Two buttons on a hair curler's handle start the winding, one to the left and one to the right. One design should serve both.

- Datum: the top of the switch plunger, 3.5 mm across, on the key's centre line. Outward is positive.
- The handle's axis lies 9.6 mm below the datum and 4.5 mm to one side of the key, mirrored for the second key.
- The skin's radius is 16.5 mm. The opening is 7.4 × 11.4 mm with 1.8 mm corners, its long side along the handle.
- Behind the wall, seats at +2.5 mm lie just beyond both ends of the opening, each 3.2 mm wide.
- The switch needs 1.6 N, travels 0.25 mm and returns the key.
- The key must be felt without looking and can't fall out. The board below is live.
- 400,000 a year.

The key is the same at both ends, so turning it end for end gives the opposite hand and one mould serves both places.

It is an ABS cap of 7 × 11 mm, 0.2 mm clear of the opening all round, moulded along its stroke and painted. Paint, unlike plating, puts no metal over the live board. The face is crowned to 17.4 mm radius about the handle's axis, so it stands about 0.9 mm proud for the thumb.

Ears 2.2 mm wide reach 1.5 mm past each end. Their faces lie at +2.4 mm, 0.1 mm behind the seats, so the key is held in without preloading the switch.

Two pockets core the cap to walls of about 1.2 mm and leave a rib across the middle, which bears on the plunger. A 45° ramp 0.5 mm high runs round the foot.

CAD program (FreeCAD, mm):

```python
"""Direction key."""

import math

import FreeCAD as App
import Part
from FreeCAD import Vector

DRAFT = 1
BOARD_Y = 1
BOARD_T = 1.6
BOARD_TOP = BOARD_Y + BOARD_T
TURN_X = 4.5
TURN_KEY = (7, 11)
TURN_SWITCH_H = 7
KEY_RAMP = 0.5
TURN_CROWN = 17.4
EAR_W = 2.2
EAR_L = 1.5
TURN_EAR = 12


def outline(x, y, z, wide, high, radius):
    """A rectangle, wide along the product's x and high along its z, with rounded corners if radius is given."""
    corners = []
    for i, (sx, sz) in enumerate(((1, 1), (-1, 1), (-1, -1), (1, -1))):
        center = Vector(x + sx * (wide / 2 - radius), y, z + sz * (high / 2 - radius))
        angles = [math.radians(90 * i + a) for a in (0, 45, 90)]
        corners.append([center + Vector(radius * math.cos(a), 0, radius * math.sin(a)) for a in angles])
    if not radius:
        points = [corner[0] for corner in corners]
        return Part.makePolygon(points + points[:1])
    edges = []
    for i, corner in enumerate(corners):
        edges.append(Part.Arc(*corner).toShape())
        edges.append(Part.LineSegment(corner[2], corners[(i + 1) % 4][0]).toShape())
    return Part.Wire(edges)


def post(x, y, z, wide, high, reach, taper=DRAFT, radius=0):
    """A drafted rib (wide x high) that starts at y and runs toward +y."""
    inset = reach * math.tan(math.radians(taper))
    start = outline(x, y, z, wide, high, radius)
    end = outline(x, y + reach, z, wide - 2 * inset, high - 2 * inset, radius - inset if radius else 0)
    return Part.makeLoft([start, end], True, True)


def barrel(radius):
    """A cylinder about the product's z axis."""
    return Part.makeCylinder(radius, 30, Vector(0, 0, -15))


x = TURN_X
size = TURN_KEY
seat = BOARD_TOP + TURN_SWITCH_H
ear = TURN_EAR
crown = TURN_CROWN

ramp = post(
    x, seat, 0, size[0] - 2 * KEY_RAMP, size[1] - 2 * KEY_RAMP, KEY_RAMP, taper=-45, radius=1.6 - KEY_RAMP
)
cap = (
    post(x, seat + KEY_RAMP, 0, *size, 10, radius=1.6)
    .fuse(ramp)
    .common(barrel(crown))
    .fuse(post(x, seat + KEY_RAMP, 0, EAR_W, size[1] + 2 * EAR_L, ear - seat - KEY_RAMP))
)
for z in (-1, 1):
    pocket = post(x, seat, z * (size[1] / 4 - 0.3), size[0] - 2.4, size[1] / 2 - 1.8, 8)
    cap = cap.cut(pocket.common(barrel(crown - 1.4)))

result = cap.removeSplitter().translated(Vector(-x, -seat, 0))
Part.show(result)
```
